- Four of these stand between two 1.2 mm sheet decks of a drone, carry the battery above and brace the upper deck.
- Datum: top face of the lower deck, on the pillar's axis. The upper deck's underside is at 62 mm.
- Both decks have 4.5 mm holes on the axis. The upper screw also holds the battery tray, over a 3 mm spacer.
- Battery: 3.6 kg shared by four. A 3 g landing presses each with 27 N; rough flight can pull as hard.
- An electronic module's edge stands 7.5 mm from one pillar's axis.
- Damp air, some spray mist.
- 800 a year.

With 27 N to carry, strength hardly matters; thread depth and room do. I turn the pillar from 8 mm 6061-T6 bar, which keeps 3.5 mm to the nearest module and leaves 2 mm of metal round an M4 thread.

The length is 62 mm, faced square at both ends so that the decks seat flat. Each end is tapped M4 for 9 mm over an 11.5 mm drilling. That takes the 7 mm or so of screw that passes the deck and leaves room for the tap's lead. The ring round the thread has 38 mm², so the landing load gives less than 1 MPa. Both ends are alike, so it cannot be fitted upside down.

The part in build123d (millimetres):

```python
"""Deck pillar."""

from build123d import *

FLOOR_Z = 380
ROOF_Z = 442
PILLAR_D, PILLAR_TAP, PILLAR_DRILL = 8, 9, 11.5  # four pillars carry the battery and keep the upper deck from buckling
UP = (Align.CENTER, Align.CENTER, Align.MIN)
CUT = Mode.SUBTRACT

high = ROOF_Z - FLOOR_Z
with BuildPart() as pillar:
    Cylinder(PILLAR_D / 2, high, align=UP)
    with Locations(Pos(), Pos(0, 0, high) * Rot(180, 0, 0)):
        Cylinder(2, PILLAR_TAP, align=UP, mode=CUT)
        Cylinder(1.65, PILLAR_DRILL, align=UP, mode=CUT)

result = pillar.part
```
